Cools two power transistors on a circuit board inside a fan-ventilated case. Origin: on the mounting face, midway between the transistors, at the board's top; y points from the face to the fan, z up; mm.

- Transistors: 4 W each, bodies 15.9 wide, M3 screws at x ±12, z 20. The screws reach 5.5 past the mounting face.
- A thermostat that opens at 90 °C sits on the same face, above the transistors: M3 at x ±12, z 42, reaching 5.3 past the face.
- The board holds the part from below by M3 screws at x ±28, y 3. It sits on sleeves 4 high, and the screws reach 6.4 into it.
- The fan's frame starts at y 31, and the ends of its screws reach y 23. Room: 74 wide, 60 high.
- Air reaches 51 °C. The face must stay well below the thermostat's 90 °C.
- 400 a year, no tooling.

With no tooling money, the part is a length of stock comb profile in aluminium 6063-T6, sawn to 50 mm, black anodised, then drilled and tapped. The section is 66 × 20 mm: a 6 mm wall with nine fins, 2 mm thick and 14 mm high. The fins stand upright and point at the fan, 11 mm away; the ends of the fan's screws come within 3 mm of them.

Fins and gap floors make about 0.015 m². With an assumed 25 W/m²K in moving air, 8 W raises the sink by 8 / (25 × 0.015) = 21 K, to about 72 °C. That leaves 18 K to the thermostat and is to be tested.

The 6 mm wall gives the transistor and thermostat screws their full thread. Their holes at x = ±12 come out in the middle of a 6 mm gap, so a drill never meets a fin. The holes for the board screws go 8 mm up into the wall's end, with 1.5 mm of metal on either side.

The part in OpenSCAD (millimetres):

```openscad
// Heat sink.

$fn = 96;

SINK_D = 20;
SINK_H = 50;
SINK_WALL = 6;
SINK_LIFT = 4;
SINK_TAP = 8;
FIN_T = 2;
FIN_PITCH = 8;
FINS = 9;
SINK_W = (FINS - 1) * FIN_PITCH + FIN_T;
THERMOSTAT_Z = 42;
FET_HOLE_Z = 20;
FET_X = [-12, 12];
SINK_HOLES = [for (x = [-28, 28]) [x, SINK_WALL / 2]];
SINK_FACE_HOLES = [for (z = [FET_HOLE_Z, THERMOSTAT_Z], x = FET_X) [x, z]];
SINK_R = 0.5;
eps = 0.01;

module sink_section() {
    // round the outer corners, then the roots of the fins
    offset(r = SINK_R) offset(delta = -SINK_R)
        offset(r = -SINK_R) offset(delta = SINK_R)
            union() {
                translate([-SINK_W / 2, 0])
                    square([SINK_W, SINK_WALL]);
                for (n = [0 : FINS - 1])
                    translate([n * FIN_PITCH - SINK_W / 2, 0])
                        square([FIN_T, SINK_D]);
            }
}

module sink() {
    difference() {
        translate([0, 0, SINK_LIFT])
            linear_extrude(height = SINK_H)
                sink_section();
        for (p = SINK_HOLES)
            translate([p[0], p[1], SINK_LIFT - eps])
                cylinder(r = 3 / 2, h = SINK_TAP + eps);  // M3
        for (p = SINK_FACE_HOLES)
            translate([p[0], -eps, p[1]])
                rotate([-90, 0, 0])
                    cylinder(r = 3 / 2, h = SINK_WALL + 2 * eps);  // M3
    }
}

sink();
```
